The cover of a micro servo (1,500 a year, dry use, 0.127 N m at stall) houses the gears and hangs the servo on its chassis, whose posts meet it 0.7 mm above the case joint at 1.6 mm holes 7.15 mm to one side of the output axis, 1.2 ahead and 8.8 behind. Heights include end float and count from that joint, 8.6 x 15.2 mm with its front 3.8 ahead of the axis, where a 0.9 mm spigot enters: on the axis turn wheels of 6.2 mm up to 1.9 and 5.94 mm from 3.4 to 5.8, then a stop lug of 0.8 mm radius, centred 2.28 mm out, up to 6.45, where a 5 x 1.2 mm bush begins; on a 0.8 mm pin 3.78 behind, ending at 6.9, turn a 5.7 mm wheel up to 3.25 and a 2.38 mm pinion up to 5.85. The lug must stop 95 degrees either side of front, M1 screws enter from above (1.6 mm heads seated at 3.6; 3.35 either side, 2.85 ahead) and below (tips at 1.5; 3.2 either side, 10.3 behind), and height may reach 8.2, just under the steering horn's spline.

I cut the inside in steps that follow the gears. An eight-sided room 3.3 mm high takes the wide wheels and the spigot, and its cut corners leave material for the screws. Above it, a vault of 3.08 mm radius clears the upper wheel by 0.11 mm.

An arc recess with 0.8 mm round ends meets the lug face to face at 95 degrees. The bush seats against a 0.3 mm lip at the top, and a 0.81 mm hole steadies the pin.

The part is milled from 6061-T6 and anodised; the whole interior comes from one side, so bush, pin guide and spigot room share one set-up. The roof is at 5.4 mm, with a boss and ring to 7.95 round the bush.

The ears are 4 mm thick and taper outward to a 1.4 mm radius, 0.6 mm of metal round each hole. One of the thinnest places is the 0.32 mm between the vault and each front screw recess.

CAD program (CadQuery, mm):

```python
"""Top cover."""

import math
import cadquery as cq

CASE_L, CASE_W, CASE_H, OVER_EARS = 15.2, 8.6, 21.45, 12.85
SIDE, FRONT = CASE_W / 2, -3.8
BACK = FRONT + CASE_L
MID_Y = (FRONT + BACK) / 2
CORNER_R, EDGE_BREAK = 0.3, 0.1
BOTTOM_H, MIDDLE_H = 7.0, 6.5
COVER_Z = BOTTOM_H + MIDDLE_H
ROOM_WALL, FRONT_WALL, ROOM_R = 0.7, 0.55, 1.75  # the rooms in cover and bottom case
ROOM_CUT_FRONT, ROOM_CUT_BACK = 2.1, 2.85  # their corners leave metal for the screws
ROOM_X, ROOM_FRONT = SIDE - ROOM_WALL, FRONT + FRONT_WALL
LEAD_IN = 0.15
COVER_H = CASE_H - COVER_Z
ROOF_H, ROOF_X, ROOF_CHAMFER, ROOF_RUN_OUT = 5.4, -3.6, 0.25, 5.0
BOSS_H, BOSS_R, BOSS_CHAMFER = 7.5, 3.85, 0.3
LOBE_ANGLE, LOBE_R = 30, 1.45
RING_D, RING_FILLET, SHAFT_HOLE = 6.5, 0.4, 4.3
LEDGE_H, RECESS_R = 3.6, 1.0
EAR_UNDER, EAR_T, EAR_R, EAR_ROOT_R = 0.7, 4.0, 1.4, 2.0
EAR_PITCH, EAR_HOLE, EAR_FLANK_OUT, EAR_FLANK_IN = 10.0, 1.6, 15, 27
EAR_TOP = EAR_UNDER + EAR_T
EAR_X = SIDE - OVER_EARS + EAR_R
EAR_HOLES = [(EAR_X, MID_Y + way * EAR_PITCH / 2) for way in (-1, 1)]
GEAR_ROOM_H, VAULT_H, VAULT_R, PINION_ROOM_R = 3.3, 4.3, 3.08, 1.4
STOP_R, STOP_ARC = 0.8, 95  # lug and recess share one end radius and meet face to face
SCREW_D = 1.0
SCREW_PITCH = 0.25
SCREW_CLEAR, SCREW_GRIP, TAP_PAST, DRILL_PAST = 1.1, 2.0, 0.4, 0.9
FRONT_SCREWS = [(way * 3.35, -2.85) for way in (-1, 1)]
BACK_SCREWS = [(way * 3.2, 10.3) for way in (-1, 1)]
MOTOR_CENTRES, PIN_Y = 3.42, 3.78
FACES = [0.45, 0.7, 1.15, 2.3]
MOTOR_Y = PIN_Y + MOTOR_CENTRES
WHEEL_GAP, END_PLAY = 0.25, 0.1  # with every gear at the end of its float, the wheels stay 0.1 apart
DECK_Z = 13.7
PAD_H = 0.15
WHEEL_Z = [DECK_Z + PAD_H + sum(FACES[:k]) + k * WHEEL_GAP for k in range(4)]
GEAR_H = [WHEEL_Z[2] - WHEEL_Z[0], WHEEL_Z[3] - WHEEL_Z[1] - END_PLAY / 2, WHEEL_Z[3] + FACES[3] + END_PLAY / 2 - WHEEL_Z[2]]
GEAR_CEILING_H = WHEEL_Z[2] + GEAR_H[2] + END_PLAY - COVER_Z
PIN_GUIDE = 0.81
PIN_GUIDE_H = 7.0
HUB_H = 0.65
BUSH_SEAT = 5.0
BUSH_L = 1.2
BUSH_Z = WHEEL_Z[3] + FACES[3] + HUB_H + END_PLAY
STOP_RECESS_H = BUSH_Z + END_PLAY - COVER_Z


def level(z):
    return cq.Workplane("XY", origin=(0, 0, z))


def polar(radius, degrees):
    return radius * math.cos(math.radians(degrees)), radius * math.sin(math.radians(degrees))


def case_block(z, height):
    return level(z).center(0, MID_Y).rect(CASE_W, CASE_L).extrude(height).edges("|Z").fillet(CORNER_R)


def room():
    """The eight-sided room in the cover."""
    back = BACK - ROOM_WALL
    half = [(ROOM_X - ROOM_CUT_FRONT, ROOM_FRONT), (ROOM_X, ROOM_FRONT + ROOM_CUT_FRONT), (ROOM_X, back - ROOM_CUT_BACK), (ROOM_X - ROOM_CUT_BACK, back)]
    outline = half + [(-a, b) for a, b in reversed(half)]
    return level(0).polyline(outline).close().extrude(GEAR_ROOM_H).edges("|Z").fillet(ROOM_R)


def eared_block():
    """The cover at the level of its two mirrored ears."""
    out, inner = (math.radians(flank) for flank in (EAR_FLANK_OUT, EAR_FLANK_IN))
    reach = -SIDE - EAR_X
    y = EAR_HOLES[0][1]
    tip_out = (EAR_X - EAR_R * math.sin(out), y - EAR_R * math.cos(out))
    tip_in = (EAR_X - EAR_R * math.sin(inner), y + EAR_R * math.cos(inner))
    root_out = (-SIDE, y - EAR_R / math.cos(out) - reach * math.tan(out))
    root_in = (-SIDE, y + EAR_R / math.cos(inner) + reach * math.tan(inner))
    ear = (
        level(EAR_UNDER)
        .moveTo(*tip_out)
        .lineTo(*root_out)
        .lineTo(*root_in)
        .lineTo(*tip_in)
        .threePointArc((EAR_X - EAR_R, y), tip_out)
        .close()
        .extrude(EAR_T)
    )
    return (
        case_block(EAR_UNDER, EAR_T)
        .union(ear)
        .union(ear.mirror("XZ", (0, MID_Y, 0)))
        .edges("|Z")
        .filter(lambda e: abs(e.Center().x + SIDE) < 0.01 and abs(e.Center().y - MID_Y) < EAR_PITCH / 2)
        .fillet(EAR_ROOT_R)
    )


def boss_block():
    """The round boss, drawn out into a lobe over the gear pin."""
    lobe_y = (BOSS_R - LOBE_R) / math.sin(math.radians(LOBE_ANGLE))
    (bx, by), (lx, ly) = polar(BOSS_R, LOBE_ANGLE), polar(LOBE_R, LOBE_ANGLE)
    return (
        level(LEDGE_H)
        .moveTo(-bx, by)
        .threePointArc((0, -BOSS_R), (bx, by))
        .lineTo(lx, lobe_y + ly)
        .threePointArc((0, lobe_y + LOBE_R), (-lx, lobe_y + ly))
        .close()
        .extrude(BOSS_H - LEDGE_H)
    )


def ledges():
    """What is cut away at the near corners for the screw heads."""
    x, y = FRONT_SCREWS[1]
    size = 2 * RECESS_R
    base = level(LEDGE_H)
    return (
        base.center(0, y - RECESS_R).rect(2 * SIDE, size).extrude(COVER_H)
        .cut(level(LEDGE_H).circle(BOSS_R).extrude(COVER_H))
        .union(level(LEDGE_H).pushPoints(FRONT_SCREWS).circle(RECESS_R).extrude(COVER_H))
        .union(level(LEDGE_H).pushPoints([(-x, y - RECESS_R), (x, y - RECESS_R)]).rect(size, size).extrude(COVER_H))
        .union(level(LEDGE_H).center(x + RECESS_R, y).rect(size, size).extrude(COVER_H))
    )


def slot(radius, to_y, height):
    """A round-ended slot from the output axis backward."""
    return level(0).center(0, to_y / 2).slot2D(to_y + 2 * radius, 2 * radius, 90).extrude(height)


def stop_recess():
    """The arc recess in which the output gear's lug runs."""
    end = STOP_ARC - 90
    inner_r = VAULT_R - 2 * STOP_R
    (ox, oy), (ix, iy) = polar(VAULT_R, end), polar(inner_r, end)
    (cx, cy), (dx, dy) = polar(VAULT_R - STOP_R, end), polar(STOP_R, end + 90)
    return (
        level(0)
        .moveTo(ox, oy)
        .threePointArc((0, -VAULT_R), (-ox, oy))
        .threePointArc((-cx - dx, cy + dy), (-ix, iy))
        .threePointArc((0, -inner_r), (ix, iy))
        .threePointArc((cx + dx, cy + dy), (ox, oy))
        .close()
        .extrude(STOP_RECESS_H)
    )


def drilled(*steps):
    """A drilled hole from z = 0 up: (diameter, depth) for each step, then the drill's point."""
    points, top = [(0, 0)], 0
    for diameter, depth in steps:
        points += [(diameter / 2, top), (diameter / 2, depth)]
        top = depth
    points.append((0, top + 0.18 * diameter))
    return cq.Workplane("XZ").polyline(points).close().revolve(360, (0, 0, 0), (0, 1, 0))


def rim(part, z):
    """The outer edges of the flat face at this height."""
    return part.newObject([edge for face in part.faces("|Z").vals() if abs(face.Center().z - z) < 1e-4 for edge in face.outerWire().Edges()])


def mouth(part):
    """The edges of the largest opening in the underside."""
    openings = part.faces("<Z").val().innerWires()
    return part.newObject(max(openings, key=lambda wire: wire.Length()).Edges())


# Walls and roof; the roof's chamfer runs out on the ear side where the boss is in the cutter's way
cover = case_block(0, ROOF_H).cut(
    cq.Workplane(origin=(ROOF_X - CASE_W, MID_Y, EAR_TOP)).box(CASE_W, CASE_L, ROOF_H, centered=(False, True, False))
)
cover = rim(cover, ROOF_H).chamfer(ROOF_CHAMFER)
cover = rim(cover, 0).chamfer(EDGE_BREAK)
cover = cover.union(
    cq.Workplane(origin=(ROOF_X, 0, EAR_TOP)).box(SIDE, ROOF_RUN_OUT, ROOF_H - EAR_TOP, centered=False)
).cut(
    cq.Workplane(origin=(-SIDE, FRONT, EAR_TOP)).box(SIDE, -FRONT, ROOF_H, centered=False)
)

# Ears, with their top edges broken
cover = cover.union(eared_block())
cover = rim(cover, EAR_TOP).filter(lambda e: e.Center().x < ROOF_X - EDGE_BREAK).chamfer(EDGE_BREAK)
cover = cover.copyWorkplane(level(EAR_TOP)).pushPoints(EAR_HOLES).cskHole(EAR_HOLE, EAR_HOLE + 2 * EDGE_BREAK, 90)

# Boss, flush with the near face, and its ring
boss = (
    boss_block()
    .faces(">Z")
    .edges()
    .chamfer(BOSS_CHAMFER)
    .cut(cq.Workplane(origin=(0, FRONT - BOSS_R, 0)).box(2 * CASE_W, BOSS_R, COVER_H, centered=(True, False, False)))
)
ring = level(BOSS_H).circle(RING_D / 2).extrude(COVER_H - BOSS_H).faces(">Z").edges().fillet(RING_FILLET)
cover = cover.union(boss).union(ring)

# Ledges for the two screws that enter from above
cover = cover.cut(ledges())
cover = cover.cut(level(0).pushPoints(FRONT_SCREWS).circle(SCREW_CLEAR / 2).extrude(COVER_H))

# Gear room, stop recess, bush seat and pin guide
cover = cover.cut(room())
cover = mouth(cover).chamfer(LEAD_IN)
cover = (
    cover.cut(slot(VAULT_R, MOTOR_Y, VAULT_H))
    .cut(level(0).circle(VAULT_R).extrude(GEAR_CEILING_H))
    .cut(slot(PINION_ROOM_R, PIN_Y, GEAR_CEILING_H))
    .cut(stop_recess())
    .cut(level(0).circle(BUSH_SEAT / 2).extrude(BUSH_Z + BUSH_L - COVER_Z))
    .cut(level(0).circle(SHAFT_HOLE / 2).extrude(CASE_H))
    .cut(drilled((PIN_GUIDE, PIN_GUIDE_H)).translate((0, PIN_Y, 0)))
    .cut(cq.Solid.makeCone(PIN_GUIDE / 2 + EDGE_BREAK, PIN_GUIDE / 2, EDGE_BREAK, cq.Vector(0, PIN_Y, GEAR_CEILING_H)))
)

# M1 threads for the two screws that enter from below
thread = drilled((SCREW_D, SCREW_GRIP + TAP_PAST), (SCREW_D - SCREW_PITCH, SCREW_GRIP + DRILL_PAST))
for x, y in BACK_SCREWS:
    cover = cover.cut(thread.translate((x, y, 0)))

result = cover
```
